Four strips, wrapped in woven ribbon, form a robot's boom: they coil on edge round a hub of 50 mm radius and open into a stiff W outside it. This one is second from the inside, 1.1 mm outside the innermost, which alone is fixed to the boom's tip; all four unwind by 4 turns. Each turn may take up 5.5 mm, of which ribbon and sliding tape use 3.3 mm, and guides 20.6 mm high pass the strip with 0.53 mm of wrapping on each edge. At the root a clamp on the hub draws it down with two M3 screws, 9.5 mm apart across the strip and 7 mm from its end; wound in, the path from that end to the blind end of the tip's slit is 1.99 m. The boom bears 5.5 N m in bending and up to 120 N of thrust, the most coming at full stroke. Five a year.

Thickness comes first. The wrapping leaves 5.5 - 3.3 = 2.2 mm a turn for four strips, so 0.5 mm each fits. On the hub that strains the surface by 0.25 / 50 = 0.5 %, or about 1000 MPa, so it has to be hardened spring steel. Width follows from the guides: 19 mm plus its wrapping is 20.1 mm in a 20.6 mm slit.

The strip is laser-cut from stock already hardened, and is not formed. The hub and the guides bend it elastically.

Two 3.2 mm holes at the root take the clamp's screws. The other end has no holes, because it has to slide. Lying 1.1 mm further out than the fixed strip, it creeps forward by 2π × 1.1 × 4 = 28 mm in the tip's slit as the boom pays out. I stop it 41 mm short of the blind end when wound in, which leaves about 13 mm at full stroke and makes the strip about 1.95 m long. The ribbon runs on ahead of this end, which in those 28 mm has to pass under the edge of another loop, and square corners would catch there. So the end is rounded to a 9.5 mm radius across its full width, and its cut edges are smoothed after the laser.

CAD program (CadQuery, mm):

```python
"""Second strip."""

import math
import cadquery as cq

BOOM_Y = -14
HUB_AT, HUB_R, CHAMBER_R = (39, 52), 50, 77.5
STRIP_T, STRIP_W, TAPE_T, RIBBON_T = 0.5, 19, 0.08, 0.45
TURNS = 4
COIL_PITCH = (CHAMBER_R - HUB_R) / (TURNS + 1)
PAIR_PITCH, STRIP_PITCH = 2.7, STRIP_T + 2 * TAPE_T + RIBBON_T
FOLD, OPEN_STRIP_PITCH, OPEN_PAIR_PITCH = 33, 11.3, 23.55  # each open strip's lean from upright, and the spacings there
OPENS_AT = -17
STRIP_ENDS = (15, 35, 68, 91.5)
ROOT_Y = 48.5
ROOT_X = (-2, 14)
ROOT_SCREW_X, ROOT_SCREW_Z, ROOT_HOLE_D = 7, 4.75, 3.2
ROOT_TURN = 44  # the root lies this far beyond the whole turns, so that the boom still leaves the hub along a tangent at full stroke
NOSE_X = -124
TIP_X = -309


def polar(centre, radius, angle):
    return centre[0] + radius * math.cos(math.radians(angle)), centre[1] + radius * math.sin(math.radians(angle))


SIDES = (-1, 1)  # left, right
EXIT_Y = HUB_AT[1] - (CHAMBER_R - COIL_PITCH / 2)  # where the closed stack leaves the coil
COIL_START = HUB_R + COIL_PITCH / 2
COIL_RADII = [COIL_START + COIL_PITCH * (1 + 2 * k) / 4 for k in range(2 * TURNS)]  # of each half turn
STRIPS = [(pair, side) for pair in (1, -1) for side in (1, -1)]  # from the innermost, which is the right one


def root_radius(k):
    """Of the k-th strip's first quarter turn: no tighter than the hub, which strains it by 0.5 percent."""
    return ROOT_Y + (k + 0.5) * STRIP_T + COIL_PITCH / 4


def stack_offset(pair, side):
    return -(pair * PAIR_PITCH + side * STRIP_PITCH) / 2


ROOT_CENTRE = (  # of the innermost strip's first quarter turn
    HUB_AT[0] + root_radius(0) - COIL_RADII[0] - stack_offset(*STRIPS[0]),
    HUB_AT[1] + COIL_PITCH / 4,
)


def on_root(point):
    """Turns a point about the root's centre, to its place on the hub."""
    dx, dy = point[0] - ROOT_CENTRE[0], point[1] - ROOT_CENTRE[1]
    return polar(ROOT_CENTRE, math.hypot(dx, dy), math.degrees(math.atan2(dy, dx)) + ROOT_TURN)


def coil_edge(offset, root, o):
    """The runs of one edge of the band, o outward from the stack's middle: two points for a line, three for an arc."""
    x, y = HUB_AT
    centre, r = (x + root - COIL_RADII[0] - offset, y + COIL_PITCH / 4), root + o - offset
    bare = [
        [(x + ROOT_X[1], centre[1] - r), polar(centre, r, -90)],
        [polar(centre, r, a) for a in (-90, -135, -180)],
    ]
    runs = [[on_root(p) for p in run] for run in bare]
    r = COIL_RADII[0] + ROOT_CENTRE[0] - x + o
    runs.append([polar(ROOT_CENTRE, r, a - 180) for a in (ROOT_TURN, ROOT_TURN / 2, 0)])
    for k, radius in enumerate(COIL_RADII):
        centre = x, y + (-1) ** k * COIL_PITCH / 4
        runs.append([polar(centre, radius + o, -90 - 180 * k - a) for a in (0 if k else 90, 135, 180)])
    return runs + [[(x, EXIT_Y - o), (OPENS_AT, EXIT_Y - o)]]


def draw(sketch, runs):
    for run in runs:
        sketch = sketch.lineTo(*run[1]) if len(run) == 2 else sketch.threePointArc(*run[1:])
    return sketch


def coil_band(offset, half, root):
    """A band of the closed stack, offset outward from its middle: half circles from the first quarter turn on, then the straight run.
    With the radius root it begins as a bare strip, by its flat tail on the hub."""
    inner, outer = coil_edge(offset, root, offset - half), coil_edge(offset, root, offset + half)
    sketch = cq.Workplane("XY", origin=(0, 0, -STRIP_W / 2)).moveTo(*inner[0][0])
    sketch = draw(sketch, inner).lineTo(*outer[-1][-1])
    return draw(sketch, [run[::-1] for run in reversed(outer)]).close()


def strip_point(pair, side, opened, along, across):
    """A point (y, z) of a strip's section, about the boom's middle."""
    lean = math.radians(FOLD * opened)
    y = (pair * OPEN_PAIR_PITCH + side * OPEN_STRIP_PITCH) / 2 if opened else (pair * PAIR_PITCH + side * STRIP_PITCH) / 2
    return y + side * (along * math.sin(lean) + across * math.cos(lean)), along * math.cos(lean) - across * math.sin(lean)


def strip_section(pair, side, opened):
    return [strip_point(pair, side, opened, i * STRIP_W / 2, j * STRIP_T / 2) for i, j in ((-1, 1), (1, 1), (1, -1), (-1, -1))]


def opening(closed, opened, end):
    """The run from the last straight slit, through the nose, into the tip collar."""
    def ring(x, y, points):
        return cq.Wire.makePolygon([cq.Vector(x, y + u, v) for u, v in points], close=True)
    rings = [ring(OPENS_AT, EXIT_Y, closed), ring(NOSE_X, BOOM_Y, opened), ring(TIP_X + end, BOOM_Y, opened)]
    return cq.Workplane(obj=cq.Solid.makeLoft(rings, True))


def wound_strip(k):
    """The k-th strip from its tail to where the stack opens."""
    band = coil_band(stack_offset(*STRIPS[k]), STRIP_T / 2, root_radius(k)).extrude(STRIP_W)
    holes = (
        cq.Workplane("XZ", origin=(HUB_AT[0], HUB_AT[1] - ROOT_Y + 0.1, 0))
        .pushPoints([(ROOT_SCREW_X, side * ROOT_SCREW_Z) for side in SIDES])
        .circle(ROOT_HOLE_D / 2)
        .extrude(len(STRIPS) * STRIP_T + 0.2)
        .rotate((*ROOT_CENTRE, 0), (*ROOT_CENTRE, 1), ROOT_TURN)
    )
    return band.cut(holes)


def sliding_end(k):
    """Half a disc that rounds the k-th strip's end across its full width, so that it slips under the ribbon's next loop. Its cut edges are smoothed."""
    (pair, side), r = STRIPS[k], STRIP_W / 2
    y, z = strip_point(pair, side, True, 0, 0)
    place = cq.Plane(
        origin=(TIP_X + STRIP_ENDS[k] + r, BOOM_Y + y, z),
        xDir=(1, 0, 0),
        normal=(0, *polar((0, 0), 1, -side * FOLD)),
    )
    return (
        cq.Workplane(place)
        .workplane(offset=-STRIP_T / 2)
        .moveTo(0, r)
        .threePointArc((-r, 0), (0, -r))
        .close()
        .extrude(STRIP_T)
    )


k = 1

pair, side = STRIPS[k]
result = (
    wound_strip(k)
    .union(opening(strip_section(pair, side, False), strip_section(pair, side, True), STRIP_ENDS[k] + STRIP_W / 2))
    .union(sliding_end(k))
)
```
